Please design the outer skin of a mobile robot's contact bumper. It takes the scuffs and passes a push on to the switching strip behind it. One per robot, 120 a year.

Datum: the floor midway between the drive wheels, x to the nose, y to the left. The strip's outer face runs along y = ±367 from x = -95, round corners of 227 mm radius, and across the nose at x = 442. It stands from z = 36 to 84.

Room: stay above z = 20. Ahead of x = 24 the body shell's edge is overhead at z = 92. Behind that the shell hangs outside you, with its inner face at y = ±371. Another trim strip starts at x = -96.

The robot weighs 203 kg laden and may touch people or furniture at 0.2 m/s. Indoor floors, with some wet cleaning.

A push anywhere on the skin has to reach the switch, so the skin must be soft and thin, yet stand rubbing along door frames. EPDM sheet of 3 mm does both and does not mind water.

The shape is one plain band, cut flat from sheet and laid round the strip. Its length is 620 mm of sides, 280 of nose and 718 of corners, about 1.62 m in all. A straight band needs no mould.

On the strip's 367 mm face, 3 mm of rubber comes to y = 370. That leaves 1 mm to the shell where it hangs outside.

The band is 65 mm high, from z = 25 to 90. It covers the taller switch asked for below by 3 mm at the bottom and 2 at the top, so its edges are never the first thing hit, and it stays 2 mm under the shell's edge. It is glued over the whole strip and has no holes.

One need is missed as long as the strip stands from z = 36 to 84: the lowest 11 mm and the top 6 mm of the band have nothing behind them. Something on the floor lower than 36 mm, such as a hand or a toe, can then bend the lower lip back without tripping the switch. So the strip's designer is asked for a height of 60 mm instead of 48, from z = 28 to 88, like the foam behind it at the nose. Along the sides the strip lies on a steel carrier that starts only at z = 36. The carrier's designer is asked to bring it down to the floor plate, at z = 30, on either side of its bent feet, or the strip's lower edge bends away instead of switching. Both parts must be changed before this one is made. The band's lips beyond that strip, 3 mm below and 2 above, are no longer than the rubber is thick, so they press on the strip's edge and don't fold back. The model below draws only the band.

The part in CadQuery (millimetres):

```python
"""Bumper."""

import cadquery as cq

BUMPER_TAIL, BUMPER_Y, BUMPER_TOP = -95, 370, 90
BUMPER_NOSE, BUMPER_R = 445, 230  # the skin leads the body shell, whose nose is at x = 400, by 27 or more over the middle 490; toward the corners it leads less, beyond y = ±345 the shell is in front, and the robot's laser scanners and the pressure-sensitive edges on its conveyor guard there
BUMPER_T = 3
CLEARANCE = 25


def bumper_block(inset):
    """A solid block with a rounded nose, its front and sides inset from the bumper's outer face."""
    return (
        cq.Workplane("XY", origin=(BUMPER_TAIL, 0, CLEARANCE))
        .box(
            BUMPER_NOSE - inset - BUMPER_TAIL,
            2 * (BUMPER_Y - inset),
            BUMPER_TOP - CLEARANCE,
            centered=(False, True, False),
        )
        .edges("|Z and >X")
        .fillet(BUMPER_R - inset)
    )


result = bumper_block(0).cut(bumper_block(BUMPER_T))
```
